Please close the back of a belt housing with a part that also serves as the cylinder's rear mounting face. It carries 350 N of thrust, push or pull.

Measure from the screw's axis, y upward, and from the joint with the housing, rearward. The housing is 58 mm wide and runs from y = -26 to 130. It has M4 threads 11 mm deep at (±23.5, 0), (±23.5, 92.5) and (±8, 122), and two 4 mm dowels at (±23.5, 29) that stand out 6 mm. On the axis, a turning hub sweeps a 21.5 mm circle and comes 1.5 mm past the joint.

The rear face must take an ISO 15552 size 32 mounting: a 30 mm spigot 4 mm long, and four M6 x 16 at (±16.25, ±16.25). The whole cylinder has a weight limit, so spare metal should go. Fitters remove this part to change the belt. 1,000 a year.

The four M6 threads, 16 mm deep, set the thickness: 23 mm leaves 5 mm beyond their core holes. Only the lower end needs that much metal. From y = 24 upward I mill a room 38 mm wide and 15 mm deep, which takes out about 49 cm³, or 130 g. The part is milled from 6061 flat bar and anodised, as a die would not pay at 1,000 a year.

The room's floor is 8 mm thick, so the 7 mm deep counterbores for the M4 heads end before the room begins. A recess 26 mm wide and 3 mm deep clears the turning hub by about 2 mm at the side and 1.5 mm at its end.

The dowel holes are 4.1 mm, a slip fit, so the cover lifts off by hand and returns to its place. The thrust acts between the two lowest M4 screws, so I count on those alone: 350 / 2 = 175 N each. The outline follows the housing.

The model, in build123d:

```python
"""Belt cover. The screw's axis is Z and Y is upward; z = 0 is the rear mounting face, and z runs forward to the joint with the housing at z = 23."""

import math
from build123d import *

def four(x, y):
    return [(x, y), (-x, y), (-x, -y), (x, -y)]


PITCH = {2.5: 0.45, 3: 0.5, 4: 0.7, 5: 0.8, 6: 1, 8: 1, 10: 1.25, 13: 1, 16: 1, 18: 1, 23: 1, 24: 1}
CLEAR = {2.5: 2.9, 3: 3.4, 4: 4.5, 5: 5.5, 6: 6.6}
EDGE = 0.3
AXIS_Z, CENTRES = 26, 92.5
SPIGOT_D = 30
SPIGOT_PLAY = 0.12
CAP_BOLTS, MOUNT_DEPTH = four(16.25, 16.25), 16
REAR_SPIGOT_L = 4
CASE_W = 58
CASE_FOOT = -23
CASE_SIDE = 125
CASE_CROWN = 130
COVER_L = 23
WAIST_FROM, WAIST_TO, WAIST_DEPTH = 35, 56, 2
COVER_FLOOR = 8
ROOM_W = 38
ROOM_TOP = 112
ROOM_R = 8
COVER_ROOM_FROM = 24
CLAMP_ROOM_D, CLAMP_ROOM_L = 26, 3
COVER_BOLTS = [(23.5, 0), (23.5, CENTRES), (8, 122), (-8, 122), (-23.5, CENTRES), (-23.5, 0)]
COVER_SINK_D = 8
COVER_SINK_L = 7
DOWELS = [(23.5, 29), (-23.5, 29)]
DOWEL_D = 4
DOWEL_HOLE_L = 6.5
DOWEL_SLIP = DOWEL_D + 0.1
CENTRE = [(0, 0)]


def prism(sketch, z0, z1, mode=Mode.ADD, plane=Plane.XY):
    extrude(plane.offset(z0) * sketch, z1 - z0, dir=plane.z_dir, mode=mode)


def pocket(sketch, z0, z1, plane=Plane.XY):
    prism(sketch, z0, z1, Mode.SUBTRACT, plane)


def boss(d, z0, z1, spots=CENTRE, plane=Plane.XY, mode=Mode.ADD):
    with BuildSketch() as circles:
        with Locations(*spots):
            Circle(d / 2)
    prism(circles.sketch, z0, z1, mode, plane)


def hole(d, z0, z1, spots=CENTRE, plane=Plane.XY):
    boss(d, z0, z1, spots, plane, Mode.SUBTRACT)


def tapped(d, z0, z1, spots=CENTRE, plane=Plane.XY):
    """A thread from z0 to z1; its core hole goes two pitches further."""
    hole(d, z0, z1, spots, plane)
    hole(d - PITCH[d], z1, z1 + math.copysign(2 * PITCH[d], z1 - z0), spots, plane)


def block(sketch, length):
    """A housing's body, with both rims broken."""
    with BuildPart() as body:
        prism(sketch, 0, length)
        chamfer(body.faces().filter_by(Plane.XY).edges(), EDGE)
    add(body.part)


def rounded(w, h, r, spots=CENTRE):
    with BuildSketch() as s:
        with Locations(*spots):
            RectangleRounded(w, h, r)
    return s.sketch


def case_outline():
    x = CASE_W / 2
    with BuildSketch() as s:
        with BuildLine():
            Line((x, CASE_FOOT), (x, WAIST_FROM))
            ThreePointArc((x, WAIST_FROM), (x - WAIST_DEPTH, (WAIST_FROM + WAIST_TO) / 2), (x, WAIST_TO))
            Line((x, WAIST_TO), (x, CASE_SIDE))
            mirror(about=Plane.YZ)
            ThreePointArc((x, CASE_SIDE), (0, CASE_CROWN), (-x, CASE_SIDE))
            ThreePointArc((x, CASE_FOOT), (0, -AXIS_Z), (-x, CASE_FOOT))
        make_face()
        corners = s.vertices().group_by(Axis.Y)
        fillet(corners[0] + corners[-1], 1)
    return s.sketch


def belt_room(bottom):
    return rounded(ROOM_W, ROOM_TOP - bottom, ROOM_R, [(0, (ROOM_TOP + bottom) / 2)])


with BuildPart() as p:
    block(case_outline(), COVER_L)
    pocket(belt_room(COVER_ROOM_FROM), COVER_FLOOR, COVER_L)
    hole(CLAMP_ROOM_D, COVER_L - CLAMP_ROOM_L, COVER_L)
    hole(CLEAR[4], 0, COVER_L, COVER_BOLTS)
    hole(COVER_SINK_D, 0, COVER_SINK_L, COVER_BOLTS)
    hole(DOWEL_SLIP, COVER_L - DOWEL_HOLE_L, COVER_L, DOWELS)
    boss(SPIGOT_D - SPIGOT_PLAY, -REAR_SPIGOT_L, 0)  # spigot and threads take an ISO 15552 clevis or flange
    tapped(6, 0, MOUNT_DEPTH, CAP_BOLTS)

result = p.part
```
